A 5.8 GHz video antenna has three equal loops round an upright coaxial cable, 120 degrees apart. Together they must radiate a circularly polarised wave, so that the picture holds when the aircraft banks. Design one loop.

- Each loop is one wavelength long and slopes, as such an antenna needs.
- One end is soldered to the cable's braid, 2.0 mm in diameter.
- The other end is soldered to its core, 0.5 mm in diameter, 2.9 mm higher, where the insulation ends.
- The same piece must serve all three places, stacked on the core.
- Keep it light: it sits on top of a 53 g craft.
- After a crash the owner bends it back by hand.
- 30,000 a year.

One wavelength at 5.8 GHz is 300 / 5.8 = 51.7 mm. A loop with two spokes of 14 mm radius and a 100 degree bow between them comes to about that.

At 30,000 a year a stamping die pays, and strip gives more even loops than hand-bent wire. I use brass 0.2 mm thick and 0.9 mm wide, which solders well and bends back. Copper plating gives the current a better surface, since at this frequency it runs in the outermost micrometre or so.

Two folds of 40 degrees give the slope and leave both ends level, 2.9 mm apart in height, so each lies flat where it is soldered. The lower end is a saddle fitted to the braid. It spans 102 degrees, so three go round without overlapping. The upper end is an eye with a 0.6 mm hole for the core, and three eyes stack only 0.6 mm high. The strip is too thin for a chamfer, so tumbling takes off the burr.

CAD program (build123d, mm):

```python
"""Antenna lobe."""

import math
from build123d import *

BRAID_D = 2
LOBE_T = 0.2
LOBE_W = 0.9
LOBE_R = 14
LOBE_SLOPE = 40
LOBE_SWEEP = 100
LOBE_RISE = 2.9
LOBE_BEND_R = 0.3
LOBE_FOLD, LOBE_CORNER_R = 0.9, 1.4
EYE_D, EYE_HOLE, SADDLE_D, SADDLE_FROM, SADDLE_TO = 1.5, 0.6, 3.6, -85, 17


def corners_near(sketch, points, reach=0.3):
    """The sketch's corners at these points."""
    return [v for v in sketch.vertices() if any(math.dist((v.X, v.Y), p) < reach for p in points)]


def polar(radius, angle):
    return radius * math.cos(math.radians(angle)), radius * math.sin(math.radians(angle))


def lobe_ramp_length():
    """From the first bend to the second, along the slope."""
    return LOBE_RISE / math.sin(math.radians(LOBE_SLOPE))


def lobe_spoke():
    """The level spoke along x, with its saddle for the braid."""
    with BuildSketch() as spoke:
        Circle(SADDLE_D / 2)
        Polygon((0, 0), polar(2 * SADDLE_D, SADDLE_FROM), polar(2 * SADDLE_D, SADDLE_TO), align=None, mode=Mode.INTERSECT)
        Polygon((0, -LOBE_W / 2), (LOBE_R, -LOBE_W / 2), (LOBE_R, LOBE_FOLD), (LOBE_R - LOBE_W, LOBE_FOLD), (LOBE_R - LOBE_W, LOBE_W / 2), (0, LOBE_W / 2), align=None)
        Circle(BRAID_D / 2 + 0.02, mode=Mode.SUBTRACT)
        fillet(corners_near(spoke, [(LOBE_R, -LOBE_W / 2), (LOBE_R - LOBE_W, LOBE_W / 2)]), LOBE_T)
    return spoke.sketch


def lobe_bow():
    """The sloping bow and its return leg; y = 0 is the end of the first bend."""
    inner, leg = LOBE_R - LOBE_W, lobe_ramp_length()
    tip, crook = polar(LOBE_R, LOBE_SWEEP), polar(inner, LOBE_SWEEP - math.degrees(LOBE_W / inner) * 1.05)
    with BuildSketch() as bow:
        with BuildLine():
            RadiusArc((LOBE_R, 0), tip, -LOBE_R)
            Polyline(tip, (-LOBE_W / 2, leg), (LOBE_W / 2, leg), crook)
            RadiusArc(crook, (inner, 0), inner)
            Line((inner, 0), (LOBE_R, 0))
        make_face()
        fillet(corners_near(bow, [tip]), LOBE_CORNER_R)
        fillet(corners_near(bow, [crook]), LOBE_CORNER_R - LOBE_W)
    return bow.sketch


def lobe_eye():
    """The level end of the leg, with the eye for the core at the origin."""
    with BuildSketch() as eye:
        Rectangle(LOBE_W, LOBE_FOLD + lobe_ramp_length() * math.cos(math.radians(LOBE_SLOPE)), align=(Align.CENTER, Align.MIN))
        Circle(EYE_D / 2)
        Circle(EYE_HOLE / 2, mode=Mode.SUBTRACT)
    return eye.sketch


slope, outer = math.radians(LOBE_SLOPE), LOBE_BEND_R + LOBE_T
ramp = Plane((0, LOBE_FOLD + outer * math.sin(slope), outer * (1 - math.cos(slope))), x_dir=(1, 0, 0), z_dir=(0, -math.sin(slope), math.cos(slope)))
bends = ((LOBE_R - LOBE_W / 2, LOBE_FOLD, 0), (0, LOBE_FOLD + lobe_ramp_length() * math.cos(slope), LOBE_RISE))
spoke, bow, eye = lobe_spoke(), lobe_bow(), lobe_eye()
with BuildPart() as lobe:
    extrude(spoke, LOBE_T, dir=(0, 0, 1))
    extrude(ramp * bow, LOBE_T, dir=ramp.z_dir)
    extrude(Pos(0, 0, LOBE_RISE) * eye, LOBE_T, dir=(0, 0, 1))
    for x, y, z in bends:
        with BuildSketch(Plane.XZ.shift_origin((x, 0, z + LOBE_T / 2)).offset(-y)):
            Rectangle(LOBE_W, LOBE_T)
        revolve(axis=Axis((x, y, z + outer), (1, 0, 0)), revolution_arc=LOBE_SLOPE)

result = lobe.part
```
